- One washer to hold hubs on all ten shaft ends of a mill, so 600 a year.
- Nine ends have an M16 bolt, class 8.8, tightened to 80 kN; one has an M12. Under each head lies a wedge-lock washer, 25.4 outside.
- The shafts stop 2 to 5 short of the hub's face, so the washer bridges the bore.
- Hubs it must bear on:
  - bore 50, with an outside of 80 or more;
  - bore 38, with a wide flat face;
  - bore 60.7, at the bottom of a recess of 78.
- Shaking loads; some ends get wet at cleaning.

The hub with the 60.7 bore decides everything. Its recess allows a washer of 76, which leaves a seat about 7 wide. The other hubs take the same disc.

Between bolt head and seat the washer bends like a plate. With 80 kN and about 23 mm between the middles of the two rings, the moment across the washer is 80,000 x 23/π = 590 N m. A thickness of 12 with a hole of 17 gives 59 x 12²/6 = 1416 mm³, so the mean stress across it is about 415 MPa. Plain structural steel would be past its yield point there. I use 42CrMo4, hardened and tempered, then blackened. At the hole's edge the stress is higher: in an elastic plate about 1000 MPa, against a yield point of about 650. So that edge yields a little at the first tightening, and the metal further out takes over. The whole section gives way only at 59 x 12²/4 x 650 = 1380 N m, 2.3 times the moment.

The hole of 17 suits M16. On the M12 end the wedge-lock washer would still cover it, with about 4 mm to spare all round when centred, but the bolt's head would have no metal under it: it bears on a circle of about 16.6, wholly over the hole. The thin wedge-lock pair would have to carry the bolt's force across the gap; it would dish, and the bolt would lose tension. So the 60 a year for the M12 get a hole of 13.5, which leaves about 1.5 of metal all round under the head. No single hole serves both bolts, as an M16 needs more than 16. The ten ends therefore share one disc, but it is made in two kinds.

It is turned from bar with its outer edges chamfered by 0.5. Outside and thickness are the same for all ten ends. An M16 does not pass the hole of 13.5, but a washer with the hole of 17 would go on the M12 end, so the one for that end is marked by a groove round its rim, 2 wide and 1 deep. The groove is turned along with the rim, and still shows when the washer is fitted. The model below draws one washer at a time: the one for M16, or with BOLT set to 12 the one for M12.

CAD program (CadQuery, mm):

```python
"""End washer, in two kinds: for M16 and for M12."""

import cadquery as cq

WASHER_D = 76
WASHER_T = 12
WASHER_IN = 17  # for M16
M12_IN = 13.5  # the M12 head needs metal under it
WASHER_CHAMFER = 0.5
GROOVE_W = 2  # round the rim, the mark of the M12 washer
GROOVE_DEPTH = 1
BOLT = 16  # 12 draws the washer for M12


def washer(hole):
    return (
        cq.Workplane("XY")
        .circle(WASHER_D / 2)
        .extrude(WASHER_T)
        .faces("|Z")
        .edges()
        .chamfer(WASHER_CHAMFER)
        .faces(">Z")
        .workplane()
        .hole(hole)
    )


groove = (
    cq.Workplane("XY")
    .workplane(offset=(WASHER_T - GROOVE_W) / 2)
    .circle(WASHER_D / 2 + 1)
    .circle(WASHER_D / 2 - GROOVE_DEPTH)
    .extrude(GROOVE_W)
)
result = washer(M12_IN).cut(groove) if BOLT == 12 else washer(WASHER_IN)
```
